The fingertip is the part of a gripper's linkage that stays parallel and carries the long finger. Two per gripper, 400 a year.

Positions are for the right-hand one with the gripper wide open: x from the gripper's middle, y from the tool face.
- Two links hold it, by Ø5 pins at (51, 113) and (67, 106). The pins are fixed in the links' forks, which are 18.4 mm wide, and the fingertip turns on them.
- A bracket for the long finger lies against it at x = 54, from y = 122 to 160, with M4 threads at y = 133 and 149.
- Its inner face is at x = 42.5. It moves inward by 42.3 mm until it almost meets its twin, so nothing may stand proud of it.

A knock can load the finger with up to 150 N at y = 438. Play at the pins shows up nearly twenty times larger there.

A knock of 150 N at the far end of the finger makes 150 × 305 = 46 N m at the first bracket screw. The section there is only 11.5 mm deep, between the inner face and the bracket. Even if I count the countersink as cut right through, it sees about 240 MPa. 7075-T6 yields at about twice that.

The plate is 18 mm thick, which leaves 0.2 mm a side in the forks. A straight leg runs from the pivots to y = 160 and backs the whole bracket. At the lower end it widens into a foot round the two pivots, with rounded corners.

Both pivot holes are reamed to 7 mm for pressed-in bushes. Milling and reaming in one clamping keeps them parallel, which matters because the long finger magnifies any tilt.

The bracket's M4 screws go in from the inner face and are countersunk below it, so the two tips can close.

The part in CadQuery (millimetres):

```python
"""Fingertip."""

import cadquery as cq

CLEAR = {2: 2.4, 2.5: 2.9, 3: 3.4, 4: 4.5, 5: 5.5, 6: 6.6, 8: 9, 10: 11}  # ISO 273
SUNK_HEAD, SUNK_BELOW = 2.24, 0.2  # ISO 10642 head over thread; how far a head lies under its face
CRANK_AT = cq.Vector(26, 66)
INNER_AT = cq.Vector(10, 73)
LINK_REACH = cq.Vector(41, 40)
OUTER_END, INNER_END = CRANK_AT + LINK_REACH, INNER_AT + LINK_REACH
STROKE = 85
TIP_T = 18
BUSH_D = 7
BRACKET_X = (54, 150)
BRACKET_Y = (122, 160)
BRACKET_SCREWS = (133, 149)


def prism(points, thickness):
    """A plate about z = 0 from a polygon of (x, y) or (x, y, corner radius)."""
    body = (
        cq.Workplane("XY", origin=(0, 0, -thickness / 2))
        .polyline([p[:2] for p in points])
        .close()
        .extrude(thickness)
    )
    for p in points:
        if len(p) > 2:
            corner = cq.selectors.NearestToPointSelector((p[0], p[1], 0))
            body = body.edges("|Z").edges(corner).fillet(p[2])
    return body


def countersink(body, plane, points, thread):
    mouth = SUNK_HEAD * thread + 2 * SUNK_BELOW
    return (
        body.copyWorkplane(cq.Workplane(plane))
        .pushPoints(points)
        .cskHole(CLEAR[thread], mouth, 90)
    )


pad, back, end = STROKE / 2, BRACKET_X[0], BRACKET_Y[1]
ix, iy, _ = INNER_END.toTuple()
ox, oy, _ = OUTER_END.toTuple()

tip = prism(
    [
        (pad, end),
        (pad, iy - 3, 6),
        (ox + 3, oy - 8, 5.5),
        (ox + 8, oy + 3, 5.5),
        (back, iy + 7, 2.5),
        (back, end),
    ],
    TIP_T,
)
tip = (
    tip.copyWorkplane(cq.Workplane("XY", origin=(0, 0, TIP_T / 2)))
    .pushPoints([(ix, iy), (ox, oy)])
    .hole(BUSH_D)
)
pad_face = cq.Plane(origin=(pad, 0, 0), xDir=(0, 1, 0), normal=(-1, 0, 0))
tip = countersink(tip, pad_face, [(y, 0) for y in BRACKET_SCREWS], 4)

result = tip
```
